- Carries one end of a springy hoop in front of a slow indoor robot, and turns a limit switch when the hoop touches something.
- Datum: the switch's shaft axis, which lies across the robot.
- Switch: its clamp has an 8 mm bore that crosses the shaft axis, leaning 36 degrees forward from upright. It grips from 24 mm below the axis to 14 mm above, with an M4 set screw.
- Hoop: a plastic tube, 10 mm outside and just under 8 mm inside. Its axis passes through a point 97 mm above and 71 mm ahead of the datum, points 18 degrees inward and rises 6 degrees. The tube's mouth is 50 mm beyond that point.
- Motion: 25 degrees, with spring return in the switch.
- Load: 50 N at the hoop end, crosswise to the clamped part, when someone grabs it.
- Bare hands and cleaning water reach it. 6 a year.

Both neighbours take an 8 mm round, so the lever is a single rod with one bend and no joints. Stainless 304 needs no coating, which would spoil the fit in clamp and tube.

From the switch axis the rod runs 120 mm up to the knee. There it bends by about 50 degrees, to a 16 mm centreline radius, into the hoop's direction. The top leg is 75 mm long, so 25 mm of it sits inside the tube, which grips by its tight bore.

Below the axis the rod goes on for 55 mm. That leaves 31 mm beyond the clamp, so the lever can be slid to level the hoop before the set screw is tightened.

Both rod ends have a 0.5 mm chamfer, which leaves a 7 mm tip. Cut square, the upper one would meet the tube's tight bore at its full 8 mm and shave it instead of entering, and the lower one would bare a sharp edge where hands reach.

The worst section is at the clamp's upper edge: 50 N x 154 mm on 50 mm3 gives 153 MPa, under the roughly 200 MPa at which 304 yields.

CAD program (CadQuery, mm):

```python
"""Feeler lever."""

import math
import cadquery as cq

LEAD_IN = 0.5
LEVER_D = 8
LEVER_LEAN = math.radians(36)
LEVER_UP = 120
LEVER_TAIL = 55
LEVER_TOP = 75
LEVER_R = 16
HOOP_TOE = math.radians(18)
HOOP_RISE = math.radians(6)
LEVER_WAY = cq.Vector(0, -math.sin(LEVER_LEAN), math.cos(LEVER_LEAN))
HOOP_WAY = cq.Vector(
    -math.sin(HOOP_TOE),
    -math.cos(HOOP_TOE) * math.cos(HOOP_RISE),
    math.cos(HOOP_TOE) * math.sin(HOOP_RISE),
)
LEVER_BEND = LEVER_WAY.getAngle(HOOP_WAY)  # radians


def lever_path():
    """From its knee: the leg hangs along -z, the top bends toward +x."""
    setback = LEVER_R * math.tan(LEVER_BEND / 2)
    x, z = math.sin(LEVER_BEND), math.cos(LEVER_BEND)
    return (
        cq.Workplane("XZ")
        .moveTo(0, -(LEVER_UP + LEVER_TAIL))
        .lineTo(0, -setback)
        .tangentArcPoint((setback * x, setback * z), relative=False)
        .lineTo(LEVER_TOP * x, LEVER_TOP * z)
    )


lever = (
    cq.Workplane("XY", origin=(0, 0, -(LEVER_UP + LEVER_TAIL)))
    .circle(LEVER_D / 2)
    .sweep(lever_path())
)
# the top enters the hoop's tight bore, and the tail stands bare where hands reach
lever = lever.faces("%PLANE").edges().chamfer(LEAD_IN)

result = lever
```
